When the carrier rides on its trailer, two points on its end crossbar hold it against braking. I need that lashing point. The crossbar is a 50 x 50 x 3 square tube with 6 mm outside corners, lying across the machine with its centre 155 mm above the ground. Its ends are still open when you fit your part. Each point takes a shackle with a 19 mm pin, pulled along the machine and downward at 45°. The machine weighs 580 kg empty; at 0.8 g of braking, shared by two points, that is 3.2 kN in each strap. Keep everything at least 80 mm above the ground, because this is the lowest corner of the frame. It lives in mud and wet grass. Twenty a year.

The strap pulls in a plane along the machine, so a flat plate standing in that plane takes the load without bending. I cut it by laser from 8 mm S355, which welds to the crossbar. A tab on the tube's underside would hang on its seam alone. Instead the plate has a 51 mm square window with 5 mm corners and slides over the open end of the tube, so steel surrounds the bar and the weld mainly keeps it in place. A closer window of 50.2 mm with 6 mm corners would be 0.3 too small for some tubes: EN 10219 lets a 50 mm tube measure up to 50.5, with outside corners as sharp as 4.8. Round a tube of just 50 mm, my window leaves 0.5 mm on each side, and the weld bridges that gap.

The 20 mm hole passes the shackle's pin. Its centre is 46 below the tube's, which leaves 10.5 mm of plate between it and the window, and 11 mm below it. Tearing out works on two planes of 11 x 8 mm: 3,200 / 176 = 18 MPa. The plate ends 67 below the tube's centre, so it clears the ground by 88. Corners are rounded to 12 and the edges tumbled, for hands and for the coating.

The model, in CadQuery:

```python
"""Lashing lug."""

import cadquery as cq

LOW_TUBE = 50
WINDOW, WINDOW_R = LOW_TUBE + 1, 5  # passes a tube of 50.5 with 4.8 corners
PLATE_T = 8


def slab(length, width, radius, start, end, middle=(0, 0)):
    return (
        cq.Workplane("XY", origin=(*middle, start))
        .rect(length, width)
        .extrude(end - start)
        .edges("|Z")
        .fillet(radius)
    )


lug = (
    slab(LOW_TUBE + 26, LOW_TUBE + 50, 12, 0, PLATE_T, middle=(0, -17))
    .cut(slab(WINDOW, WINDOW, WINDOW_R, 0, PLATE_T))
    .faces(">Z")
    .workplane(origin=(0, 0, PLATE_T))
    .pushPoints([(0, -46)])
    .hole(20)
)

result = lug
```
